A pressure tank's lid is held by swinging bolts, and each bolt needs a hinge. Its eye is 16 mm wide with a 10.2 mm hole and lies between two lugs, each 5 mm thick with a 10.4 mm hole, whose outer faces are 26.6 mm apart. The bolt pulls across the hinge with 3.2 kN in service and 4.8 kN when the tank is proved. The hinge must not work out by itself, yet a worn bolt has to be replaceable with hand tools. Solvent lacquer may run over it; 1,200 a year.

Bending settles this hinge more than shear. With the bolt's pull spread over 16 mm and the lugs' centres 21.6 mm apart, 4.8 kN bends a 10 mm pin with 2,400 x 6.8 / 98 = 166 MPa, and shears it with only 31 MPa. In service the bending falls to 111 MPa.

It is turned from stainless 303 bar, which resists the lacquer. A 14 mm head, 3 mm thick, stops it at one lug. At the other end a 2.5 mm cross hole takes a split pin, which pliers can remove. The hole's centre is 2 mm beyond the lug, so its edge clears the lug by 0.75 mm and the hinge has little end play.

The shank is 33.6 mm long, leaving 5 mm beyond the hole's centre. Its end is chamfered to lead it through lugs and eye.

The model, in FreeCAD:

```python
"""Pivot pin."""

import FreeCAD as App
import Part
from FreeCAD import Vector

REAR = Vector(0, 1, 0)
UP = Vector(0, 0, 1)
LUG_T, LUG_GAP, PIVOT_D = 5, 16.6, 10


def turned(*outline):
    """Revolves an outline of (radius, height) about Z."""
    points = [Vector(x, 0, z) for x, z in outline]
    half = Part.Face(Part.makePolygon(points + points[:1]))
    return half.revolve(Vector(0, 0, 0), UP, 360)


PIVOT_HALF = LUG_GAP / 2 + LUG_T
SPLIT_PIN_HOLE, SPLIT_PIN_AT = 2.5, 2 * PIVOT_HALF + 2  # ISO 1234

r, grip = PIVOT_D / 2, 2 * PIVOT_HALF
pin = turned((0, -3), (r + 1.5, -3), (r + 2, -2.5), (r + 2, 0), (r, 0), (r, grip + 6), (r - 1, grip + 7), (0, grip + 7))
pin = pin.cut(Part.makeCylinder(SPLIT_PIN_HOLE / 2, PIVOT_D + 2, Vector(0, -r - 1, SPLIT_PIN_AT), REAR))

result = pin
Part.show(result)
```
